Joins a toy's track sprocket to the last gear of its drive, so that both turn as one at about 140 rpm. Measured inward from the sprocket's outer face, the sprocket grips over the first 5.5 mm, on a flat boss 9.5 mm across. The hull's wall begins at 23.5 mm with a 4.8 mm hole that the shaft must not touch. The gear's end face lies at 26.6 mm; its journal there is only 6 mm outside, and its bore may run to 38.5 mm. Both plastic parts are pressed on, the gear blind from outside. The stalled motor gives 0.11 N m. Nothing may stand out more than 3 mm beyond the sprocket. Dry indoor use; 120,000 a year.

Two plastic parts must grip one shaft, and the gear has little room for a bore. I therefore step the shaft: 4.5 mm through sprocket and hull, and 3 mm for the tip, which leaves the gear's 6 mm journal a wall of about 1.4 mm. The hull's hole keeps 0.15 mm of air all round.

The shoulder at 26.6 mm stops on the gear's end face, so the press needs no depth gauge. The tip ends at 38 mm, short of the bore's floor. Smooth steel could creep loose in plastic, so I knurl 5 mm under the head and 7 mm on the tip.

At 0.11 N m the tip sees 16 × 110 / (π × 27) = 21 MPa in shear, which soft steel carries easily. At 120,000 a year, heading from wire forms the domed head, 8 mm across and 2 mm high, and extrudes the tip without cutting. Nickel plating keeps rust off.

The part in FreeCAD (millimetres):

```python
"""Sprocket shaft. The sprocket's outer face is z = 0, and the tip points down; sizes ending in _W count from the toy's middle plane, 50 mm inward of that face. The two knurls aren't drawn."""

import FreeCAD as App
import Part
from FreeCAD import Vector

TRACK_W, TRACK_WIDTH = 40, 20
AXLE_D = 4.5
AXLE_TIP_D = 3
SHAFT_HEAD_D, SHAFT_HEAD_H, SHAFT_L = 8, 2, 38
DRIVE_W = (21.9, 23.4)
SHAFT_HEAD_W = TRACK_W + TRACK_WIDTH / 2


def headed_profile(steps, head_d, head_h, dome):
    """Half the section of a pin with a domed head on z = 0, as (r, z). steps: from the tip on, each one's diameter and its end's distance from the head."""
    (d, length), r = steps[0], head_d / 2
    flank = [(0, -length), (d / 2 - 0.3, -length), (d / 2, 0.5 - length)]
    for (small, _), (large, end) in zip(steps, steps[1:]):
        flank += [(small / 2, -end), (large / 2, -end)]
    return flank + [(steps[-1][0] / 2, 0), (r, 0), (r, head_h - dome)], (r * 0.55, head_h - dome * 0.28), (0, head_h)


def headed_pin(*sizes):
    flank, crown, top = headed_profile(*sizes)
    points = [Vector(r, 0, z) for r, z in [top] + flank]
    outline = Part.makePolygon(points)
    arc = Part.Arc(points[-1], Vector(crown[0], 0, crown[1]), points[0]).toShape()
    face = Part.Face(Part.Wire(outline.Edges + [arc]))
    return face.revolve(Vector(0, 0, 0), Vector(0, 0, 1), 360)


SHAFT = ([(AXLE_TIP_D, SHAFT_L), (AXLE_D, SHAFT_HEAD_W - DRIVE_W[1])], SHAFT_HEAD_D, SHAFT_HEAD_H, 0.6 * SHAFT_HEAD_H)  # stops on the output gear's journal

result = headed_pin(*SHAFT)
Part.show(result)
```
